We need the fixed half of an outrunner motor that turns a drone's rotor. All heights are from the face it stands on.

- Below: four M6 screws come up at x ±38, y ±36 and reach 9 mm in. Two 5 mm dowels at x ±40 stand 4.5 mm proud.
- Stator: bore 52 mm, 32 mm high, seated at 20 mm. Its windings hang down to 14.5 mm, between radii of 39 and 55 mm, and the phase leads leave at x −42 to −50, down to 7 mm.
- Bearings: two 6004 (42 mm outside, 12 mm wide) at 10 to 22 and 39 to 51 mm, with a spacer between their outer rings. They go in from below, and a cover follows at 6 mm. Its three M3 screws, at a radius of 25.5 mm with the first toward +x, reach 5 mm in.
- Turning bell: 137 mm across, lower rim at 18 mm.

The rotor's 660 N lifts the bearing stack, and the stator twists with up to 42 N m. Heat, dust and wash water get in. 4,000 a year.

One piece must line up the stator with both bearings. I die-cast it in A380 and turn the stator's seat and the bearing bore afterwards, so the casting needs no fine tolerance of its own.

A hub 52 mm across carries the stator outside and the bearings inside, with a 5 mm wall between them. Bonded over 32 mm of height, the stator's 42 N m is only 0.3 MPa of shear in the adhesive.

A lip 3 mm thick closes the top of the bore to 36 mm. The bearing stack pushes up against it, so thrust goes straight into the casting and not into the cover's small screws.

The flange is 4 mm thick and 120 mm across. Four bosses rise to 13 mm, which gives the M6 screws their full 9 mm of thread and stays 1.5 mm under the windings. Seats, threads and dowel holes are masked before powder coating.

The part in CadQuery (millimetres):

```python
"""Motor base. The face it stands on lies at z = 33."""

from math import cos, radians, sin, tan
import cadquery as cq

SIDES = (1, -1)
MOUNT_TOP = 33
MOUNT_BOLT_X = 38
MOUNT_BOLT_Y = 36
MOUNT_BOLTS = [(i * MOUNT_BOLT_X, j * MOUNT_BOLT_Y) for i in SIDES for j in SIDES]
MOUNT_PINS = [(side * 40, 0) for side in SIDES]
MOUNT_PIN_D = 5
BASE_R, BASE_T, BASE_BOSS, HUB_D, HUB_TOP, COVER_SEAT, COVER_BOLT_R = 60, 4, 46, 52, 87, 39, 25.5
BEARING_D = 42
BEARING_W = 12
BEARING_Z = (43, 72)
LIP_D = 36
STATOR_Z = 53


def spin(profile):
    """Revolves corners (radius, z) about the z axis."""
    return cq.Workplane("XZ").polyline(profile).close().revolve(360, (0, 0, 0), (0, 1, 0))


def place(tool, at):
    """Copies of tool, moved to the points (x, y)."""
    return cq.Workplane("XY").pushPoints(at).eachpoint(lambda loc: tool.val().moved(loc))


def post(d, z0, z1, draft, at):
    """Round posts or holes, d across at z0."""
    top = d / 2 - (z1 - z0) * tan(radians(draft))
    return place(spin([(0, z0), (d / 2, z0), (top, z1), (0, z1)]), at)


def polar(radius, count, start=0):
    return [(radius * cos(radians(start + 360 * k / count)), radius * sin(radians(start + 360 * k / count))) for k in range(count)]


BEARING_TOP = BEARING_Z[1] + BEARING_W
COVER_BOLTS = polar(COVER_BOLT_R, 3)
BASE_OUTSIDE = [(HUB_D / 2 - 1, HUB_TOP), (HUB_D / 2, HUB_TOP - 1), (HUB_D / 2, STATOR_Z), (34, STATOR_Z)]
BEARING_SEAT_R = BEARING_D / 2 - 0.01  # N7, for 6004-2RS bearings in a warm light-metal hub
BASE_INSIDE = [(BEARING_SEAT_R + 0.7, COVER_SEAT), (BEARING_SEAT_R, COVER_SEAT + 0.7), (BEARING_SEAT_R, BEARING_TOP), (LIP_D / 2, BEARING_TOP), (LIP_D / 2, HUB_TOP + 2)]


def motor_base_casting():
    flange = MOUNT_TOP + BASE_T
    casting = spin([
        (32, MOUNT_TOP), (BASE_R + 0.5, MOUNT_TOP), (BASE_R + 0.3, flange), (35.5, flange),
        (35, COVER_SEAT + 4), (29.2, COVER_SEAT + 4), (28.8, STATOR_Z + 0.6),
        (HUB_D / 2 + 1.2, STATOR_Z + 0.6), (HUB_D / 2 + 0.5, HUB_TOP + 0.5),
        (LIP_D / 2 - 0.7, HUB_TOP + 0.5), (LIP_D / 2 - 0.5, BEARING_TOP - 0.6),
        (BEARING_D / 2 - 1.5, BEARING_TOP - 0.6), (BEARING_D / 2 - 0.4, COVER_SEAT), (31.5, COVER_SEAT),
    ])
    casting = casting.edges("%CIRCLE").filter(lambda e: round(e.radius(), 3) in (35.5, 35, 29.2)).fillet(1.5)
    casting = casting.edges("%CIRCLE").filter(lambda e: round(e.radius(), 3) == 31.5).fillet(1)
    pockets = [p for a in (0, 90, 180, 270) for turn in (-14, 14) for p in polar(47, 1, a + turn)]
    return (
        casting
        .union(post(13, flange - 1, BASE_BOSS, 3, MOUNT_BOLTS))
        .cut(post(15, MOUNT_TOP, flange, -4, pockets))
    )


def make_motor_base():
    # M6 threads, right through the bosses
    mount_threads = (
        cq.Workplane("XY", origin=(0, 0, MOUNT_TOP))
        .pushPoints(MOUNT_BOLTS)
        .circle(6 / 2)
        .extrude(BASE_BOSS - MOUNT_TOP + 2)
    )
    # M3 threads 7 deep, drilled 2.5 across and 9 deep
    cover_thread = spin([
        (0, COVER_SEAT), (1.5, COVER_SEAT), (1.5, COVER_SEAT + 7), (1.25, COVER_SEAT + 7),
        (1.25, COVER_SEAT + 9), (0, COVER_SEAT + 9 + 0.6 * 1.25),
    ])
    pin_r, sink_r = (MOUNT_PIN_D + 0.1) / 2, (MOUNT_PIN_D + 1) / 2
    pin_hole = spin([
        (0, MOUNT_TOP), (sink_r, MOUNT_TOP), (pin_r, MOUNT_TOP + sink_r - pin_r),
        (pin_r, MOUNT_TOP + BASE_T + 0.5), (0, MOUNT_TOP + BASE_T + 0.5),
    ])
    return (
        motor_base_casting()
        .cut(spin([(0, HUB_TOP + 2), (0, HUB_TOP), *BASE_OUTSIDE, (34, HUB_TOP + 2)]))
        .cut(spin([(0, COVER_SEAT), *BASE_INSIDE, (0, HUB_TOP + 2)]))
        .cut(cq.Workplane("XY", origin=(0, 0, MOUNT_TOP)).circle(BASE_R + 2).circle(BASE_R).extrude(BASE_BOSS - MOUNT_TOP))
        .cut(mount_threads)
        .cut(place(cover_thread, COVER_BOLTS))
        .cut(place(pin_hole, MOUNT_PINS))
    )


result = make_motor_base()
```
